Please design the bearing housing for the jaw pivots of a felling grapple; 360 a year, six to a machine.

It holds a bronze bush of 55 mm outside diameter and 55 mm length, pressed in, for a 50 mm pin that loads it with up to 98 kN crosswise. A thrust washer of 76 mm diameter runs on its inner end, which is our datum. In five of the six places a cap of 82 mm covers the outer end.

It is welded into frame plates, in five places of wear steel of 450 HB and in one of S355. In two places the plate begins about 12 mm from the datum and is 19 mm thick; in the other four it begins at 35.5 mm or a little more, and ends at 55.5 mm at most. Grease must get in from the side through an M6 nipple. In the first two places the coupler comes through a 13 mm bore in the plate's edge, with its axis 21.5 mm from the datum. Two housings work in line, and welding will pull them. Outdoors, with wet and grit.

Six places with two plate positions could lead to two parts, but one sleeve does for all. It is turned from S355, which itself welds readily: 80 mm outside, 55 mm bore, 56 mm long. The wear steel round it doesn't, and must be preheated, or the weld may crack.

The length takes the whole bush with 0.5 mm to spare at each end, so the washer runs on the boss and not on the bush. The 80 mm diameter gives that washer its full seat, and leaves a wall of 12.5 mm round the press fit. On the bush's projected area, the pin's diameter times the length, the load is 98,000 / (50 × 55) = 36 MPa.

The M6 nipple hole is 21.5 mm from the inner end. In the first two places this meets the bore in the plate's edge. In the other four it lies 14 mm clear of the plate, where the nipple stands free.

Welding moves the bores, so each pair is honed in line afterwards. Both ends are chamfered by 1 mm to lead the bush in.

The part in OpenSCAD (millimetres):

```openscad
// Pivot boss.

$fn = 96;

CHAMFER = 1;  // lead-in of pins, bores and bosses
BUSH_D = 55;
BOSS_D = 80;
BOSS_L = 56;
GREASE_Z = 21.5;
GREASE_NIPPLE_D = 6;  // thread, major diameter

module sleeve(d, bore, length, edge = CHAMFER) {
    rotate_extrude()
        polygon([
            [bore / 2 + edge, 0],
            [d / 2 - edge, 0],
            [d / 2, edge],
            [d / 2, length - edge],
            [d / 2 - edge, length],
            [bore / 2 + edge, length],
            [bore / 2, length - edge],
            [bore / 2, edge]
        ]);
}

difference() {
    sleeve(BOSS_D, BUSH_D, BOSS_L);
    translate([0, 0, GREASE_Z])
        rotate([0, 90, 0])
            cylinder(d = GREASE_NIPPLE_D, h = BOSS_D);
}
```
